A 400 W servo motor drives a toothed belt inside a robot's elbow. Your part fixes the motor to the bulkhead and lets fitters tighten the belt.

Datum is the motor's axis on the bulkhead's milled rear seat, y up, along the belt. The motor hangs forward through a window 66 mm square; its body is 60 square. Its pilot, Ø50 by 3, and its shaft with a small pulley point to the rear. Four M5 × 12 screws come from the front through its 7 mm flange, on a Ø70 circle at 45°.

The aluminium bulkhead has M4 threads at (±38, ±22), in a milled recess 94 wide and 66 high. The belt pulls upward and carries about 82 N at peak torque. It needs at least ±1 mm of adjustment. Dry, enclosed space; 400 a year.

The motor must slide along the belt and then be locked, so it sits on a plate with slots. The plate is laser-cut from 5 mm S235, and its threads are drilled and tapped in a jig. Steel gives the M5 screws one full diameter of thread in so thin a plate.

It measures 90 × 62 mm. The width spans the 66 mm window and bears on the bulkhead at both sides. The height leaves 2 mm above and below in the recess.

Four upright slots, 4.5 wide, give 3 mm of travel, or ±1.5. At either end the motor's body still clears the window by 1.5 mm.

A Ø50.4 hole centres the motor's pilot and lets the pulley pass. The M5 threads lie on Ø70, 7.3 mm clear of that hole. Zinc plating keeps rust off.

CAD program (OpenSCAD, mm):

```openscad
// J4 motor plate.

$fn = 96;

SERVO_PILOT = 50;
SERVO_CIRCLE = 70;
SERVO_SCREW = 5;
CLEAR_4 = 4.5;

MOTOR_PLATE = [90, 62];
MOTOR_PLATE_THICK = 5;
BELT_TAKE_UP = 3;
J4_PLATE_GRID = [76, 44];
corner = 9;
slot_angle = 90;
eps = 0.5;


module rectangle_rounded(size, r) {
    offset(r) square([size.x - 2 * r, size.y - 2 * r], center = true);
}


module slot(separation, d) {
    hull()
        for (i = [-1, 1])
            translate([i * separation / 2, 0]) circle(d = d);
}


difference() {
    linear_extrude(MOTOR_PLATE_THICK)
        difference() {
            rectangle_rounded(MOTOR_PLATE, corner);
            circle(SERVO_PILOT / 2 + 0.2);
            for (i = [-1, 1], j = [-1, 1])
                translate([i * J4_PLATE_GRID.x / 2, j * J4_PLATE_GRID.y / 2])
                    rotate(slot_angle) slot(BELT_TAKE_UP, CLEAR_4);
        }

    // Tapped holes for the motor
    for (k = [0:3])
        rotate(45 + 90 * k)
            translate([SERVO_CIRCLE / 2, 0, -eps])
                cylinder(d = SERVO_SCREW, h = MOTOR_PLATE_THICK + 2 * eps);
}
```
